Along the robot's forearm a 34 mm conduit slides through a guide ring. We need the beam that carries this ring and turns with the forearm, up to a full turn each way at 250°/s.

Measure along the beam from the pin line of the first bracket:

- Two bought brackets, at 0 and 190 mm, each with a knuckle 52 mm wide and an M6 thread in both ends. The first knuckle is Ø30 and the second Ø20, both with 1 mm bevels.
- Ring foot, 96 × 26 mm, from 230 to 326 mm. Its sole lies 19 mm above the knuckles' line, and its two M5 screws come from above at 240 and 260 mm. The ring's centre is at 296 mm, 64 mm above the knuckles' line.
- Forearm: a Ø110 tube. The first pin line lies 80 mm from its axis, and the beam rises away from it at 7°.

Allow 100 N at the ring for the conduit's weight and pull. Expect spatter. 150 a year.

The brackets want two side walls a little over 52 mm apart and the ring wants a flat top, which makes a channel open toward the forearm. I laser cut it from 3 mm DC01, fold it twice and powder coat it. It is 58.6 mm wide, 36 mm high and 342 mm long, and ends flush with the ring's foot. Walls just 52 mm apart are too tight on the knuckles: the coat takes some 0.2 mm of the 52, and the first knuckle's edge runs 0.2 mm into the 3 mm radius inside each bend. So the walls stand 52.6 mm apart. Coated, they leave the knuckles 0.4 mm of play, and the screws draw them in.

The ring overhangs the second bracket by 106 mm, so 100 N gives 10.6 N m there and about 6 MPa in the channel. With the forearm rolled a quarter turn, the 100 N pushes sideways, 64 mm above the knuckles' line, and twists the open channel by up to 6.4 N m. That is about 17 MPa of shear, and DC01 bears at least 80. Each wall has Ø6.6 holes at 0 and 190 mm. The top takes two self-clinching M5 nuts, because nobody can hold a loose nut inside. The walls reach 17 mm below the knuckles' line, and their lower edges still clear the forearm by 11 mm.

The model, in FreeCAD:

```python
"""Conduit support. A channel, open toward the forearm."""

import FreeCAD as App
import Part
from FreeCAD import Vector

CLEARANCE = {3: 3.4, 4: 4.5, 5: 5.5, 6: 6.6, 8: 9, 10: 11, 12: 13.5, 16: 17.5, 20: 22}
CLINCH = {5: (6.4, 8.7, 2), 6: (8.7, 11, 4)}  # self-clinching nuts: shank, body, height


def bend_radius(t):
    """Inside a bend: plate cracks sooner than sheet."""
    return t if t <= 6 else 1.5 * t


STRUT_AT = 190
SUPPORT_T, SUPPORT_W, SUPPORT_SPAN, SUPPORT_TOP, SUPPORT_LOW = 3, 58.6, (-16, 326), 19, -17
SUPPORT_ROOM = SUPPORT_W - 2 * SUPPORT_T  # between the walls: 0.6 more than the knuckles, for the coat and the radius inside the bends
SUPPORT_SCREWS = (0, STRUT_AT)
GUIDE_SCREWS = (240, 260)


def rounded_block(width, top, radius):
    """A block as long as the support, with its two long upper edges rounded."""
    block = Part.makeBox(SUPPORT_SPAN[1] - SUPPORT_SPAN[0], width, top - SUPPORT_LOW, Vector(SUPPORT_SPAN[0], -width / 2, SUPPORT_LOW))
    edges = [e for e in block.Edges if e.CenterOfMass.z > top - 0.01 and abs(e.CenterOfMass.y) > width / 2 - 0.01]
    return block.makeFillet(radius, edges)


t = SUPPORT_T
outside = rounded_block(SUPPORT_W, SUPPORT_TOP, bend_radius(t) + t)
inside = rounded_block(SUPPORT_ROOM, SUPPORT_TOP - t, bend_radius(t))
support = outside.cut(inside)

# each screw hole goes through both walls
holes = [Part.makeCylinder(CLEARANCE[6] / 2, SUPPORT_W + 2, Vector(x, -SUPPORT_W / 2 - 1, 0), Vector(0, 1, 0)) for x in SUPPORT_SCREWS]
holes += [Part.makeCylinder(CLINCH[5][0] / 2, t + 2, Vector(x, 0, SUPPORT_TOP - t - 1)) for x in GUIDE_SCREWS]
support = support.cut(holes)

result = support
Part.show(result)
```
